Where the supply cable enters the grip of a hand-held induction heater, a pull on it must not reach the soldered joints inside. We need the part that presses the cable into a saddle in the housing.

Heights are from the saddle's two flat bosses, and widths from the cable's axis.

- Cable: round rubber sheath, 10 mm, with cores at mains potential.
- Bosses: 6.2 mm across, 10 mm either side of the axis, for 2.9 mm thread-forming screws with 5.5 mm heads.
- Saddle: a 2 mm wide rib, hollowed to a 4.9 mm radius, its lowest point 4.1 mm below the bosses.
- Room: 14 mm either side, 12 mm high over the cable, 8 mm each way along it.
- Pull: about 60 N, an estimate to be tested.
- Inside a closed grip, dry, beside live splices.
- One per tool, 3,000 tools a year.

The squeeze should come from the shapes and not from how hard someone turns the screws. The clamp therefore sits flat on both bosses, and its 9.8 mm arch stands 4.9 mm above them. With the saddle's 4.1 mm below, the 10 mm sheath is left 9.0 mm. At an assumed friction of 0.3, holding 60 N takes 60 / (2 x 0.3) = 100 N of squeeze, which a pull test must confirm.

Live splices lie close by, so the clamp is flame-retardant, glass-filled nylon and no metal. It is injection moulded. The arch is open below and the 3.2 mm screw holes run the same way, so a plain two-part mould releases it.

The arch is 2.3 mm thick and the ears 3 mm, near enough to cool evenly. A width of 7 mm leaves 1.9 mm beside each hole. The arch's flank clears the screw heads by 0.7 mm. Over its rounded ends the clamp is 27 mm long, within the 28 mm available.

CAD program (CadQuery, mm):

```python
"""Cable clamp."""

import cadquery as cq

SCREW_CLEAR = 3.2
CLAMP_SCREWS = 20
CLAMP_W = 7
CLAMP_T = 3
CLAMP_BORE = 9.8
BUNDLE_D = 11

outline = (
    cq.Workplane("XY")
    .slot2D(CLAMP_SCREWS + CLAMP_W, CLAMP_W)
    .extrude(BUNDLE_D, taper=1)
)
bore = cq.Workplane("XZ").circle(CLAMP_BORE / 2).extrude(CLAMP_W, both=True)
screws = (
    cq.Workplane("XY")
    .rarray(CLAMP_SCREWS, 1, 2, 1)
    .circle(SCREW_CLEAR / 2)
    .extrude(BUNDLE_D, both=True)
)

clamp = (
    cq.Workplane("XZ")
    .circle(CLAMP_BORE / 2 + 2.3)
    .extrude(CLAMP_W, both=True)
    .union(cq.Workplane("XY").box(2 * CLAMP_SCREWS, 2 * CLAMP_W, 2 * CLAMP_T))
    .cut(bore)
    .intersect(outline)
    .cut(screws)
)

result = clamp
```
